A glue dispenser's cabinet needs its left side closed. This panel also carries a fan and a recessed box for the air set.

Datum: centre of the frame's opening, seen from outside; x to the front, y up.
- Opening 765 x 410 mm in welded 60 mm tube; the outer face lies flush with the frame.
- M6 threads in the top and bottom tubes at x ±300, 12 mm behind the face. Their flat heads stand 1.5 mm into the opening. Screws go in from inside the cabinet; none may show.
- Fan 80 mm at (202.5, -1): airway 76 mm, M4 screws on a 71.5 mm square. The same screws hold a wire finger guard on the panel's outer face.
- Steel box, 390 x 246 mm outside with 1.52 mm walls, centred at (-167.5, -27). Its rim meets the panel's back, and it is open to the outside. It holds about 1 kg.
- An M4 earth wire arrives at x 342.5 by the lower edge, 15 mm behind the face.
- Dry workshop; 60 a year.

Screws that can't show from outside need something to hold behind the face, so I fold flanges 24 mm deep on all four edges. They also stiffen a large thin sheet. It is 1.52 mm DC01, laser cut and bent, which needs no tooling for this pattern of holes.

The face is 761 x 407 mm. That leaves 2 mm at each side, and the upper and lower flanges bear on the thread heads. The M6 holes are 8 mm wide, because a welded frame scatters. The flanges can spring a little to take up the rest.

The box's opening is 386.96 x 242.96 mm, the same as the box inside its walls. The rim lands fully on the panel's back and can be welded there without a step in view. The fan gets a plain 76 mm hole and four of 4.5 mm. A 4 mm hole in the lower flange takes a pressed-in earth stud. Powder coating follows the welding.

The model, in FreeCAD:

```python
"""Left panel."""

import math
import FreeCAD as App
import Part
from FreeCAD import Vector

THIN = 1.52
SHEET = 1.9
THICK = 3.04
BEND = {THIN: 1.6, SHEET: 2, THICK: 3.5}  # inside radius on the brake
SEAM = 0.2  # left between pieces that are fitted or welded
CLEAR = {3: 3.4, 4: 4.5, 5: 5.5, 6: 6.6, 8: 9, 12: 13.5}
LOOSE = {4: 5.5, 6: 8, 8: 10, 12: 17}  # clearance holes that meet a welded piece
RIVET_HEAD = 1.5
STUD = 4
DEPTH = 885
TUBE = 60
FLOOR_Z = 203
FRAME_TOP = 673
OPENING = FRAME_TOP - TUBE - FLOOR_Z
OPENING_Z = FLOOR_Z + OPENING / 2
INNER_Y = DEPTH - 2 * TUBE
PANEL_DEEP, PANEL_FIX, PANEL_GAP = 24, 12, 2
SIDE_FIX_Y = 300
RECESS_Y = 610
RECESS_Z = 381
RECESS = (390, 246)
FAN_FIX = 71.5
FAN_BORE = 76
FAN_Z = 407
LEFT_FAN_Y = (240,)
EARTH_OFF = 15
SIDE_EARTH_Y = 100
UP = Vector(0, 0, 1)
DOWN = Vector(0, 0, -1)
BACK = Vector(0, 1, 0)
BOTH = (-1, 1)


def corners(a, b, middle=(0, 0)):
    return [(middle[0] + i * a / 2, middle[1] + j * b / 2) for i in BOTH for j in BOTH]


def drill(part, d, points, way, depth):
    return part.cut([Part.makeCylinder(d / 2, depth, Vector(*p), way) for p in points])


def strip(a, deep, t, y):
    """The section of a sheet with both edges folded down, drawn as x, z at the given y."""
    r = BEND[t]
    zone = r + t
    flat = a - zone
    outer, inner = zone * math.sqrt(0.5), r * math.sqrt(0.5)

    def line(p, q):
        return Part.LineSegment(Vector(p[0], y, p[1]), Vector(q[0], y, q[1])).toShape()

    def arc(p, m, q):
        return Part.Arc(*[Vector(x, y, z) for x, z in (p, m, q)]).toShape()

    return Part.Face(Part.Wire([
        line((a, -deep), (a, -zone)),
        arc((a, -zone), (flat + outer, outer - zone), (flat, 0)),
        line((flat, 0), (-flat, 0)),
        arc((-flat, 0), (-flat - outer, outer - zone), (-a, -zone)),
        line((-a, -zone), (-a, -deep)),
        line((-a, -deep), (t - a, -deep)),
        line((t - a, -deep), (t - a, -zone)),
        arc((t - a, -zone), (-flat - inner, inner - zone), (-flat, -t)),
        line((-flat, -t), (flat, -t)),
        arc((flat, -t), (flat + inner, inner - zone), (a - t, -zone)),
        line((a - t, -zone), (a - t, -deep)),
        line((a - t, -deep), (a, -deep)),
    ]))


def pan(w, h, deep, t):
    """Four flanges folded toward -Z from a face on z = 0, with relieved, closed corners."""
    zone = BEND[t] + t
    pieces = []
    for turn, a, b in ((0, w / 2, h / 2), (90, h / 2, w / 2)):
        folded = [strip(a, deep, t, zone - b).extrude(BACK * (2 * (b - zone)))]
        for x in (-a, a - t):
            folded.append(Part.makeBox(t, 2 * (b - t - SEAM), deep - zone - t, Vector(x, t + SEAM - b, -deep)))
        pieces += [piece.rotated(Vector(0, 0, 0), UP, turn) for piece in folded]
    return pieces[0].multiFuse(pieces[1:]).removeSplitter()


def on_face(points, z=0):
    return [(x, y, z) for x, y in points]


PANEL_H = OPENING - 2 * RIVET_HEAD  # the flanges bear on the rivet nuts' heads, and spring to take up the frame's tolerance
SIDE_MID = DEPTH / 2


def panel(w, h, fixings, earth, d=LOOSE[6]):
    part = pan(w, h, PANEL_DEEP, THIN)
    part = drill(part, STUD, [(earth, -h / 2, -EARTH_OFF)], BACK, THIN)
    for side in BOTH:
        part = drill(part, d, [(x, side * h / 2, -PANEL_FIX) for x in fixings], Vector(0, -side, 0), THIN)
    return part


def fan_opening(part, x):
    part = drill(part, FAN_BORE, [(x, FAN_Z - OPENING_Z, 0)], DOWN, THIN)
    return drill(part, CLEAR[4], on_face(corners(FAN_FIX, FAN_FIX, (x, FAN_Z - OPENING_Z))), DOWN, THIN)


side = panel(INNER_Y - 2 * PANEL_GAP, PANEL_H, (-SIDE_FIX_Y, SIDE_FIX_Y), SIDE_MID - SIDE_EARTH_Y)
side = fan_opening(side, SIDE_MID - LEFT_FAN_Y[0])

recess_w, recess_h = RECESS[0] - 2 * THIN, RECESS[1] - 2 * THIN
recess = Part.makeBox(
    recess_w, recess_h, THIN,
    Vector(SIDE_MID - RECESS_Y - recess_w / 2, RECESS_Z - OPENING_Z - recess_h / 2, -THIN),
)
recess = recess.makeFillet(3, [e for e in recess.Edges if e.BoundBox.ZLength > THIN / 2])
side = side.cut(recess)

result = side
Part.show(result)
```
